Eight of these posts hold the floor and roof of a small drone's body apart. Both are carbon fibre plates with 3.2 mm holes.

- Distance between the plates: 25 mm.
- An M3 screw enters each end, up to 8 mm deep from below and 6 mm from above, tightened to 0.6 N m.
- The posts must not crush the plates' surface at that torque; keep the contact pressure near 100 MPa.
- On two of the posts, a flexible sleeve slides down over the upper end. Its bore narrows from 5.2 mm at the mouth to 4.9 mm at the top, and it must grip.
- The drone is flown outdoors, crashes often and vibrates all the time.
- Mass counts, as on any part that flies.
- With eight in each frame, 16,000 are needed a year.

The sleeve points to a 5 mm post: it enters freely at 5.2 mm and is gripped at 4.9 mm. Aluminium 6061-T6 keeps it light, and at 16,000 a year it is quick to turn from drawn bar. Black anodising protects it outdoors.

The end faces need the most care. At 0.6 N m an M3 screw pulls with about 0.6 / (0.2 x 0.003) = 1,000 N. Breaking the outer edge by only 0.1 mm leaves a ring from 3.2 to 4.8 mm, which is 10 mm² and gives 100 MPa. A 0.3 mm break would leave 7.2 mm² and give about 140 MPa.

Each end is tapped 10 mm deep, 2 mm more than the longest screw needs. A 2.5 mm core hole runs right through. Both ends are the same, so the post cannot be fitted upside down.

CAD program (OpenSCAD, mm):

```openscad
// Standoff. A smooth round post, tapped M3 from both ends.

$fn = 96;

STANDOFF_L = 25;
STANDOFF_D = 5;
STANDOFF_EDGE = 0.1;  // leaves a seat of 10 mm2 on the plates, 100 MPa at the M3 screws' 0.6 N m
STANDOFF_THREAD_L = 10;
M3_CORE_D = 2.5;
BUTTON_SCREW = [3, 8];

r = STANDOFF_D / 2;
thread = BUTTON_SCREW[0] / 2;
core = M3_CORE_D / 2;
half = [
    [core, STANDOFF_THREAD_L],
    [thread, STANDOFF_THREAD_L],
    [thread, 0],
    [r - STANDOFF_EDGE, 0],
    [r, STANDOFF_EDGE]
];

module standoff() {
    rotate_extrude()
        polygon(concat(
            half,
            [for (i = [len(half) - 1 : -1 : 0]) [half[i][0], STANDOFF_L - half[i][1]]]
        ));
}

standoff();
```
